This piece joins a drone's front left landing leg to the underside of its lower deck.

Datum: deck underside, z up; y outboard from the aircraft's centre line; x aft from the innermost screw.

- Three M5 screws enter from below into threads above the deck, at (0, 73), (-13, 101) and (13, 101).
- The deck ends at y = 124. Beyond it, an arm's lock sleeve turns over this piece's aft outboard corner and reaches down to z = -2.
- The leg is a 25 mm round tube. Its axis ends at (-7.7, 153.2, -14.5). Downward, it rakes 29° forward in a plane that leans 15° outward.
- The leg is bonded in. An M5 cross screw also holds it, 20 mm from its end and square to that plane; the tube has a 5.2 mm hole there.
- A hard landing pushes the foot up with 245 N at (-24, 255, -422).
- Mud, water and crop chemicals reach it.
- Yearly need: 400.

The foot pushes up far outboard of the screws, so the piece is a lever before it is a socket. Its flat seat ends at y = 124, and the load turns it about that edge with 245 N × 131 mm = 32 N m. The inner screw alone, 51 mm away, would hold this with 630 N.

The flange is 10 mm thick and 58 mm long: at most 32,000 / 967 mm³ = 33 MPa, low for aluminium 6063-T6.

Flange and body share one constant section, so I extrude it and saw lengths. The saw cuts slant at 30°, close to the leg's rake, which keeps metal round the bore without spare corners. The outer face leans 15° with the leg.

The bore is 25.2 mm, leaving 0.1 mm all round for glue, and holds the tube over about 38 mm of its axis. The cross screw's thread is cut in the socket itself, so it needs no nut.

The part in OpenSCAD (millimetres):

```openscad
// Front left socket, in the aircraft's coordinates: the brief's datum lies at (-259, 0, 422.5), and outboard is -y.

$fn = 96;

eps = 0.3;

M5_PITCH = 0.8;
M5_CLEAR = 5.5;

ARM_Z = 450;
ROOT_HEIGHT = 50;
DECK_T = 2.5;
DECK_FLOOR = ARM_Z - ROOT_HEIGHT / 2;
DECK_BOTTOM = DECK_FLOOR - DECK_T;
LEG_BLOCK_X = -259;
LEG_BLOCK_Y = 101;
LEG_BLOCK_BOLTS = [[-13, 0], [13, 0], [0, -28]];  // a T block backs each front socket, and leads its moment into both decks
SKID_Y = 255;
SKID_Z = 28;
LOOP_LEAN = 15;
LOOP_R = 100;
SKID_FROM = -315;
FRONT_RAKE = 29;
FRONT_LEG_TOP = 408;
SOCKET_BORE = 25.2;
LEG_SCREW_BACK = 20;
SOCKET_WALL = 18.5;

function socket_face(z) = SKID_Y - (z - SKID_Z) * tan(LOOP_LEAN) + SOCKET_WALL / cos(LOOP_LEAN);

FRONT_SOCKET_FLANGE = DECK_BOTTOM - 10;
FRONT_SOCKET_TOP = DECK_BOTTOM - 4;
FRONT_SOCKET_BOTTOM = 376;
SOCKET_SECTION = [
    [66, DECK_BOTTOM],
    [124, DECK_BOTTOM],
    [130, FRONT_SOCKET_TOP],
    [socket_face(FRONT_SOCKET_TOP), FRONT_SOCKET_TOP],
    [socket_face(FRONT_SOCKET_BOTTOM), FRONT_SOCKET_BOTTOM],
    [140, FRONT_SOCKET_BOTTOM],
    [126, FRONT_SOCKET_FLANGE - 6],
    [114, FRONT_SOCKET_FLANGE],
    [66, FRONT_SOCKET_FLANGE]
];
SOCKET_FROM = -285;  // the ends' x at the deck
SOCKET_TO = -227;
SOCKET_SLOPE = 30;

side = -1;

// Places children on the front leg's axis, back from its top, with z up the leg.
module on_leg(back = 0) {
    start = [SKID_FROM - LOOP_R * cos(FRONT_RAKE), 0, LOOP_R * (1 + sin(FRONT_RAKE))];
    way = [sin(FRONT_RAKE), 0, cos(FRONT_RAKE)];
    length = ((FRONT_LEG_TOP - SKID_Z) / cos(LOOP_LEAN) - start[2]) / cos(FRONT_RAKE);

    translate([0, side * SKID_Y, SKID_Z])
        rotate([side * LOOP_LEAN, 0, 0])
            translate(start + way * (length - back))
                rotate([0, FRONT_RAKE, 0])
                    children();
}

// A hole from the origin up z, its mouth open.
module bored(d, depth) {
    translate([0, 0, -eps])
        cylinder(d = d, h = depth + eps);
}

// Threads stand at their major diameter.
module tapped(size, pitch, thread, depth) {
    bored(size - pitch, depth);
    bored(size, thread);
}

// The section runs along x, between ends that slope with the leg.
module body() {
    slope = tan(SOCKET_SLOPE);
    multmatrix([
        [1, 0, slope, SOCKET_FROM - slope * DECK_BOTTOM],
        [0, 1, 0, 0],
        [0, 0, 1, 0],
        [0, 0, 0, 1]
    ])
        rotate([90, 0, 90])
            linear_extrude(height = SOCKET_TO - SOCKET_FROM)
                polygon([for (p = SOCKET_SECTION) [side * p[0], p[1]]]);
}

module socket_holes() {
    // the leg's cross screw
    on_leg(LEG_SCREW_BACK)
        translate([0, side * SOCKET_WALL, 0])
            rotate([side * 90, 0, 0]) {
                bored(M5_CLEAR, 10);
                tapped(5, M5_PITCH, 44, 47);
            }

    // the deck's bolts
    for (p = LEG_BLOCK_BOLTS)
        translate([LEG_BLOCK_X + p[0], side * (LEG_BLOCK_Y + p[1]), DECK_BOTTOM])
            rotate([180, 0, 0])
                bored(M5_CLEAR, 13);
}

difference() {
    body();

    // the leg's bore
    on_leg(90)
        cylinder(d = SOCKET_BORE, h = 90);

    socket_holes();
}
```
